- Closes the top of a robot vacuum's fan chamber and leads the exhaust through a filter to the vents.
- Datum: floor under the robot's centre; x right, y forward, z up.
- Chamber below: x 46 to 106, y −31 to 37, rim at z 46, with screw bosses at (58, 45.5) and (72.4, −37.8).
- Fan: 90 W, axis along x at y 4, z 46. Rubber mounts hold it, 59 mm across near x 47 and 36 across near x 97. The motor between them reaches z 67.
- Filter: foam, 20 × 64 × 5 mm, changed only in service.
- Vents: a row of eleven slots above x 107 to 119, y −46 to 38, about z 86; some 350 mm² open in all.
- Overhead: a deck at about z 81 as far as x 107, with three ribs that hold the filter down; beyond it the vented panel and the ring round it, their undersides at about z 84 to 90.
- Wheel housing: radius 43.2 about y 10, z 40, from x 108.6 outward.
- A fan cable leaves at the rear wall, x 92, in a 7 × 10 mm grommet.
- 150,000 a year; warm air.

Height is short, so the hood has two levels. Over the fan's wide front it rises to z 78.5. Over the slimmer motor the roof drops to about z 70 and serves as the floor of the exhaust duct, with the filter lying on it.

Seven slots of 15 × 7 mm let the air up through the filter, 735 mm² in all. The duct's rim follows the covers with about 0.3 mm of gap and is cut round the wheel housing, so most of the air leaves by the vents. But the gaps at the rim and round the housing are about 420 mm long together, or 125 mm², beside the vents' 350 mm²: about a quarter of the air can leak into the body. It is filtered but warm, so the temperature inside the body must be measured at full suction.

Half-round seats close on the mounts and squeeze them by 0.3 mm on the diameter. A cross wall forms the seat for the tail mount, and a notch in the rear wall takes the grommet. Two ears take the screws.

The exhaust carries much of the fan's heat, so the part is injection moulded in glass-filled PBT, which stays stiff when warm. Walls are about 1.8 mm.

The model, in CadQuery:

```python
"""Fan hood."""

from math import hypot
import cadquery as cq

SIDES = (1, -1)  # front, rear
COVER_WALL = 2.5
PANEL_WALL = 2.5
DRAFT = 0.7
PLAY = 0.2  # between the panel and the ring round it
SQUEEZE = 0.3  # of rubber in its seat
CLEAR_D = 3.2
CREASE = [(0, -170), (53, -162), (99, -137), (133, -98), (153, -51), (159, 0), (155, 48), (142, 94), (126, 132), (113, 156), (98, 168), (70, 171), (0, 171)]
RING_OUT = [(0, -166, 69), (51.5, -158, 69), (96, -134, 69), (129.5, -95.5, 70), (149, -49.5, 72), (154, 0, 74.5), (147, 46, 78), (131, 90, 85), (113, 127, 91), (99, 147, 94.5), (85, 156, 95.5), (62, 159, 96), (0, 159, 96)]
RING_IN = [(0, -137, 90), (41, -131, 90), (77, -111, 90.5), (103, -79, 91), (117, -41, 92), (121, 0, 93), (118, 42, 94), (109, 84, 95), (97, 118, 95.5), (86, 138, 96), (76, 148, 96), (57, 152, 96), (0, 152, 96)]
PANEL_FLOOR = [(0, -134), (40, -128), (75, -108), (99, -77), (109, -40), (112, 0), (109, 40), (99, 80), (88, 112), (78, 130), (69, 139), (53, 143), (0, 143)]
RING_CROWN = 0.09  # rise over width
DECK_Z, DECK_FALL = 83.7, 0.026  # the deck under the panel falls toward the front
WHEEL_OPENING_X = 107
WHEEL_D = 80
WHEEL_Y = 10
AXLE_Z = WHEEL_D / 2
FENDER_X = (108.6, 131.2)
FENDER_R = 43.2
FAN_Y = 4
FAN_Z = 46
FAN_D = 53
FAN_TAIL_D = 30
MOUNT_T = 3
FAN_BOX = (46, 106, -31, 37)
EXHAUST_Z, EXHAUST_TOP, EXHAUST_X, EXHAUST_Y, EXHAUST_FILTER = 68, 90, (77, 122), (-48.4, 40.4), (20, 64, 5)  # the duct from the fan to the right vents
EXHAUST_FILTER_AT = (EXHAUST_X[0] + 2 + EXHAUST_FILTER[0] / 2, 3, EXHAUST_Z + 1.8)
HOOD_SCREWS = [(58, 45.5), (72.4, -37.8)]
GROMMET_X = 92
GROMMET = (7, 10)


def slab(x0, x1, y0, y1, z0, z1, r=0, draft=DRAFT):
    """A block with its plan at z0, narrowing toward z1."""
    plan = cq.Sketch().rect(abs(x1 - x0), abs(y1 - y0))
    if r:
        plan = plan.vertices().fillet(r)
    return cq.Workplane("XY", origin=((x0 + x1) / 2, (y0 + y1) / 2, z0)).placeSketch(plan).extrude(z1 - z0, taper=draft)


def block(x0, x1, y0, y1, z0, z1, r=0):
    return slab(x0, x1, y0, y1, z0, z1, r, 0)


def rod_x(y, z, d, x0, x1):
    return cq.Workplane("YZ", origin=(x0, y, z)).circle(d / 2).extrude(x1 - x0)


STATIONS = [float(sum(hypot(b[0] - a[0], b[1] - a[1]) for a, b in zip(CREASE[:k], CREASE[1 : k + 1]))) for k in range(len(CREASE))]
DECK = cq.Plane(origin=(0, 0, DECK_Z), xDir=(1, 0, 0), normal=(0, DECK_FALL, 1))


def deck_z(y):
    return DECK_Z - DECK_FALL * y


def on_deck(loop, above=0.0):
    return [(p[0], p[1], deck_z(p[1]) + above) for p in loop]


def inset(loop, by, down=0.0):
    """The loop moved inward and down, by one amount or by one for each station."""
    each = lambda v: v if isinstance(v, list) else [v] * len(loop)
    full = [(-loop[1][0], loop[1][1]), *loop, (-loop[-2][0], loop[-2][1])]
    ways = [
        (cq.Vector(*b[:2]) - cq.Vector(*a[:2])).normalized() + (cq.Vector(*c[:2]) - cq.Vector(*b[:2])).normalized()
        for a, b, c in zip(full, full[1:], full[2:])
    ]
    return [(p[0] - d * w.y / w.Length, p[1] + d * w.x / w.Length, p[2] - h) for p, w, d, h in zip(loop, ways, each(by), each(down))]


def half_loop(loop):
    ends = [cq.Vector((b[0] - a[0]) / (t - s), 0, 0) for a, b, s, t in ((*loop[:2], *STATIONS[:2]), (*loop[-2:], *STATIONS[-2:]))]
    return cq.Edge.makeSpline([cq.Vector(*p) for p in loop], tangents=ends, parameters=STATIONS, scale=False)


def hull(*loops):
    """A solid ruled from loop to loop, closed by flat caps."""
    faces = [cq.Face.makeRuledSurface(half_loop(a), half_loop(b)) for a, b in zip(loops, loops[1:])]
    faces += [f.mirror("YZ") for f in faces]
    for p in (loops[0], loops[-1]):
        faces.append(cq.Face.makeFromWires(cq.Wire.assembleEdges([half_loop(p), half_loop(p).mirror("YZ")])))
    return cq.Solid.makeSolid(cq.Shell.makeShell(faces)).fix()


def ring_loops():
    middle = []
    for a, b in zip(RING_OUT, RING_IN):
        rise, run = b[2] - a[2], hypot(b[0] - a[0], b[1] - a[1])
        crown = RING_CROWN * max(rise, 0) / 21 * run
        middle.append(((a[0] + b[0]) / 2, (a[1] + b[1]) / 2, (a[2] + b[2]) / 2 + crown))
    return RING_OUT, middle, RING_IN


def ring_body(top=0.0, bottom=COVER_WALL):
    """The right half of the ring between two depths under its face."""
    wires = [cq.Wire.assembleEdges([half_loop(inset(p, 0, bottom))]) for p in ring_loops()]
    under = cq.Solid.makeLoft(wires).Faces()[0]
    return cq.Solid.extrudeLinear(under, cq.Vector(0, 0, bottom - top))


def panel_body(top=0.0, bottom=PANEL_WALL):
    """The dished panel between two depths under its face."""
    rim, floor = inset(RING_IN, PLAY, PLAY), on_deck(PANEL_FLOOR, PANEL_WALL)
    rise = [max(a[2] - b[2], 0) / 20 for a, b in zip(rim, floor)]
    layer = lambda t: (on_deck(inset(floor, [-t * r for r in rise]), PANEL_WALL - t), inset(rim, 0, [t * (1 + r) for r in rise]))
    return hull(*layer(bottom), *layer(top)[::-1])


def half_drum(y, r, x0, x1):
    return rod_x(y, AXLE_Z, 2 * r, x0 - 1, x1 + 1).intersect(slab(x0, x1, y - r - 5, y + r + 5, AXLE_Z, AXLE_Z + r + 1))


def hood_body(t):
    """High over the fan's shroud; over the motor its roof is the exhaust duct's floor."""
    x0, x1, y0, y1 = FAN_BOX
    top = FAN_Z + FAN_D / 2 + MOUNT_T + 3 - t
    high = (
        cq.Workplane("YZ", origin=(x0 - 1, 0, 0))
        .polyline([(y0 + t, FAN_Z - t), (y1 - t, FAN_Z - t), (y1 - t - 0.5, top), (y0 + t + 0.5, top)])
        .close()
        .extrude(x1 - x0 + 2)
        .edges("|X and >Z").edges(">Y").fillet(12 - t)
        .edges("|X and >Z").edges("<Y").fillet(6 - t)
        .intersect(slab(x0 + t, EXHAUST_X[0] + (0.3 if t else 1.5), y0 - 5, y1 + 5, FAN_Z - t, 90))
    )
    if t:
        low = slab(EXHAUST_X[0] - 3, x1 - t, y0 + t, y1 - t, FAN_Z - t, EXHAUST_Z)
    else:
        low = slab(EXHAUST_X[0], x1 + 0.3, y0 - 0.3, y1 + 0.3, EXHAUST_Z, FAN_Z)
    return high.union(low)


def exhaust_plan(z):
    (x0, x1), (y0, y1), r = EXHAUST_X, EXHAUST_Y, 2.6
    return (
        cq.Workplane("XY", origin=(0, 0, z))
        .moveTo(x0, FAN_BOX[2] - 0.4)
        .lineTo(x0 + 21, y0)
        .lineTo(x1 - r, y0)
        .tangentArcPoint((r, r))
        .lineTo(x1, y1 - r)
        .tangentArcPoint((-r, r))
        .lineTo(x0, y1)
        .close()
    )


def over_fender():
    return half_drum(WHEEL_Y, FENDER_R + 0.3, FENDER_X[0] - 0.3, 140)


def exhaust_duct():
    """A tray whose rim lies close under the covers, round the right vents, and close over the wheel's fender."""
    inside = exhaust_plan(94).offset2D(-1.7).extrude(EXHAUST_FILTER_AT[2] - 94, taper=DRAFT)
    deck = cq.Workplane(DECK).workplane(offset=-COVER_WALL - 0.3).box(WHEEL_OPENING_X + 0.7, 160, 30 + COVER_WALL + 0.3, centered=(False, True, False))
    tray = (
        exhaust_plan(EXHAUST_Z)
        .extrude(94 - EXHAUST_Z, taper=DRAFT)
        .cut(inside)
        .cut(deck)
        .cut(over_fender())
        .cut(cq.Workplane(obj=panel_body(-20, PANEL_WALL + 0.3)))
        .cut(cq.Workplane(obj=ring_body(-30, COVER_WALL + 0.3)))
        .cut(block(0, 150, -80, 80, EXHAUST_TOP, 100))
    )
    return cq.Workplane(obj=max(tray.solids().vals(), key=lambda s: s.Volume()))


(_, _, y0, y1), (x, y, z), (w, d, _) = FAN_BOX, EXHAUST_FILTER_AT, EXHAUST_FILTER
hood = hood_body(0).union(exhaust_duct())
for (u, v), edge, s in zip(HOOD_SCREWS, (y1 - 1, y0 + 1), SIDES):
    hood = hood.union(slab(u - 4.5, u + 4.5, edge, v + s * 4, FAN_Z, FAN_Z + 2.5, 1))
hood = hood.cut(hood_body(1.8))
hood = hood.union(slab(95.7, 98.3, y0 + 8, y1 - 1, EXHAUST_Z + 0.5, FAN_Z))

# round the filter
hood = hood.union(block(x + w / 2, x + w / 2 + 1.2, y - d / 2 + 4, y + d / 2 - 4, z, z + 2))
for s in SIDES:
    hood = hood.union(block(x - 3, x + w / 2 - 2, y + s * d / 2, y + s * (d / 2 + 1.2), z, z + 2))

fan_seat = rod_x(FAN_Y, FAN_Z, FAN_D + 2 * MOUNT_T - SQUEEZE, FAN_BOX[0] - 1, FAN_BOX[0] + 4)
tail_seat = rod_x(FAN_Y, FAN_Z, FAN_TAIL_D + 2 * MOUNT_T - SQUEEZE, 93, 101)
grid = (
    cq.Workplane("XY", origin=(x - 1.3, y, EXHAUST_Z - 1))
    .rarray(1, 8.6, 1, 7)
    .rect(w - 5, 7)
    .extrude(z - EXHAUST_Z + 1)
    .edges("|Z")
    .fillet(1)
)
grommet_slot = slab(GROMMET_X - GROMMET[0] / 2 - 0.15, GROMMET_X + GROMMET[0] / 2 + 0.15, y0 - 3, y0 + 4, FAN_Z - 1, FAN_Z + GROMMET[1])
screw_holes = cq.Workplane("XY", origin=(0, 0, FAN_Z + 2.5)).pushPoints(HOOD_SCREWS).circle(CLEAR_D / 2).extrude(-3)
hood = hood.cut(fan_seat).cut(tail_seat).cut(grid).cut(grommet_slot).cut(screw_holes)

result = hood
```
